Background: a small robot car runs on rings of hinged links, and this wheel turns one of them. Distances run outward along the axle from the body's side wall, in mm.

- Motor shaft: 5.4 across with two flats 3.7 apart, ending at 7, with a 1.7 pilot hole in its end. It gives up to 190 N mm, when this wheel alone is jammed.
- Ring: ten links at 36°, centred at 17.4. Their inner faces lie 23.97 from the axis and are 18 wide. Each link has a window 6 wide and about 6.5 long.
- Ears on the links span 23.4, with undersides 26.27 from the axis.
- The ring must neither slip round nor walk off sideways.
- Radial load: up to 37 N.
- Fitted and removed from outside with a screwdriver.
- Indoor floors; 200 a year.

The ring needs a seat, side guidance and a positive drive. A 47.4 mm drum lies 0.27 mm under the links, and its 18.6 mm groove guides them between two 52 mm rims that pass under the ears. Ten rounded teeth, 5.4 mm across and 3 mm high, stand in the windows and carry the torque.

The hub starts 0.8 mm off the wall, which leaves a socket 6.2 mm deep on the shaft. At 190 N mm the flats' edges, 3.9 mm apart, push with about 49 N, little for PLA. A 2.2 mm tapping screw, sunk in the hollow hub, clamps a 3 mm web against the shaft's end.

It is printed in PLA with the outer face down. That face has a five-point star with pockets 5 mm deep, and chamfers at the roots of boss and rim help carry the pocket floors. The drum is hollow from the inner side, with five ribs behind the star.

CAD program (CadQuery, mm):

```python
"""Drive wheel. z runs outward along the axle from the middle of the tread, which lies 17.4 from the body's side wall."""

import math
import cadquery as cq

WALL = 2
GAP = 0.2
LEAD_IN = 0.4
LAYER = 0.2
UP = (True, True, False)
SMALL_SCREW_CLEAR = 2.6
LINKS = 10
RIM_D, DRUM_D, WHEEL_W, RIM_LAND, DRUM_W = 52, 47.4, 24, 1.2, 18.6
INNER_RIM_LAND = 0.9
SPOKES, STAR_ROOT_D, STAR_TIP_D, STAR_TIP_ANGLE, POCKET_DEPTH = 5, 23, 45, 12.5, 5
RECESS_D, BOSS_D, BOSS_BORE, ROOT_CHAMFER = 20, 8.6, 6.1, 1.2
TOOTH_D, TOOTH_TIP_D, TOOTH_H, TOOTH_R, TOOTH_ANGLE = 5.4, 2.6, 3, 1.2, -10.5
DRUM_BORE, WEB_T, HUB_D, RIB_T = 44, 1.6, 10, 1.2
HUB_WEB, HUB_GAP = 3, 0.8
TREAD_X = 61.4
SHAFT_D = 5.4
SHAFT_FLATS = 3.7
SHAFT_OUT = 9
TUB_W = 88
INNER_X = TUB_W / 2 - WALL


def bridge_steps(span, hole):
    """Two layers that lead from a pocket's roof into a hole, so that the roof prints as straight bridges"""
    return cq.Workplane().box(hole, span, LAYER, centered=UP).union(cq.Workplane().box(hole, hole, 2 * LAYER, centered=UP))


def sprocket(hub_end):
    """The star, drum, rims, teeth and solid hub; the hub reaches inward to z = hub_end."""
    face, rim, drum = WHEEL_W / 2, RIM_D / 2, DRUM_D / 2
    web = face - POCKET_DEPTH - WEB_T
    # The drum is hollow from the inner side
    wheel = (
        cq.Workplane("XZ")
        .polyline([(0, face), (0, hub_end), (HUB_D / 2 - LEAD_IN, hub_end), (HUB_D / 2, hub_end + LEAD_IN), (HUB_D / 2, web), (DRUM_BORE / 2, web),
                   (DRUM_BORE / 2, -face), (rim, -face), (rim, INNER_RIM_LAND - face), (drum, -DRUM_W / 2), (drum, DRUM_W / 2),
                   (rim, face - RIM_LAND), (rim, face - GAP), (rim - GAP, face)])
        .close()
        .revolve(360, (0, 0, 0), (0, 1, 0))
    )
    # Ribs behind the spokes
    ribs = (
        cq.Workplane("XY", origin=(0, 0, web))
        .polarArray((DRUM_BORE + HUB_D) / 4, 0, 360, SPOKES)
        .rect((DRUM_BORE - HUB_D) / 2 + 1, RIB_T)
        .extrude(-web - DRUM_W / 2)
    )
    wheel = wheel.union(ribs)

    # Five pockets leave the star
    corner = math.radians((360 / SPOKES - STAR_TIP_ANGLE) / 2)
    tip_x, tip_y = STAR_TIP_D / 2 * math.cos(corner), STAR_TIP_D / 2 * math.sin(corner)
    pocket = (
        cq.Workplane("XY", origin=(0, 0, face))
        .moveTo(tip_x, tip_y)
        .lineTo(STAR_ROOT_D / 2, 0)
        .lineTo(tip_x, -tip_y)
        .threePointArc((STAR_TIP_D / 2, 0), (tip_x, tip_y))
        .close()
        .extrude(-POCKET_DEPTH)
        .val()
    )
    pockets = cq.Workplane().polarArray(0, 180 / SPOKES, 360, SPOKES).eachpoint(lambda loc: pocket.moved(loc))
    recess = cq.Workplane("XY", origin=(0, 0, face)).circle(RECESS_D / 2).circle(BOSS_D / 2).extrude(-POCKET_DEPTH)
    wheel = wheel.cut(recess).cut(pockets)
    # Chamfers at the roots of boss and rim carry the pockets' floors as they are printed
    floor = face - POCKET_DEPTH
    for r, way in ((BOSS_D / 2, 1), (STAR_TIP_D / 2, -1)):
        wheel = wheel.union(
            cq.Workplane("XZ")
            .polyline([(r, floor), (r + way * ROOT_CHAMFER, floor), (r, floor + ROOT_CHAMFER)])
            .close()
            .revolve(360, (0, 0, 0), (0, 1, 0))
        )

    # One rounded tooth for each link's window
    flank = (
        cq.Sketch()
        .polygon([(drum - 1, 0), (drum + TOOTH_H, 0), (drum + TOOTH_H, TOOTH_TIP_D / 2), (drum - GAP, TOOTH_D / 2), (drum - 1, TOOTH_D / 2), (drum - 1, 0)])
        .vertices(">XY")
        .fillet(TOOTH_R)
    )
    tooth = cq.Workplane().placeSketch(flank).revolve(360, (0, 0, 0), (1, 0, 0)).val()
    teeth = cq.Workplane().polarArray(0, TOOTH_ANGLE, 360, LINKS).eachpoint(lambda loc: tooth.moved(loc))
    return wheel.union(teeth)


hub_end, shaft_end = TUB_W / 2 + HUB_GAP - TREAD_X, INNER_X + SHAFT_OUT - TREAD_X
# Socket for the TT gearmotor's flatted shaft, and a seat for the screw that keeps the wheel on it
socket_plane = cq.Workplane("XY", origin=(0, 0, shaft_end))
socket = (
    socket_plane.circle((SHAFT_D + GAP) / 2)
    .extrude(hub_end - shaft_end)
    .intersect(
        cq.Workplane("XY", origin=(0, 0, shaft_end))
        .rect(2 * SHAFT_D, SHAFT_FLATS + GAP)
        .extrude(hub_end - shaft_end)
    )
)
wheel = sprocket(hub_end).cut(socket)
wheel = wheel.newObject(wheel.faces("<Z").val().innerWires()[0].Edges()).chamfer(LEAD_IN)
wheel = wheel.copyWorkplane(cq.Workplane("XY", origin=(0, 0, WHEEL_W / 2))).cboreHole(
    SMALL_SCREW_CLEAR, BOSS_BORE, WHEEL_W / 2 - shaft_end - HUB_WEB
)
steps = bridge_steps(BOSS_BORE - LEAD_IN, SMALL_SCREW_CLEAR + GAP)
wheel = wheel.cut(steps.rotate((0, 0, 0), (1, 0, 0), 180).translate((0, 0, shaft_end + HUB_WEB)))

result = wheel
```
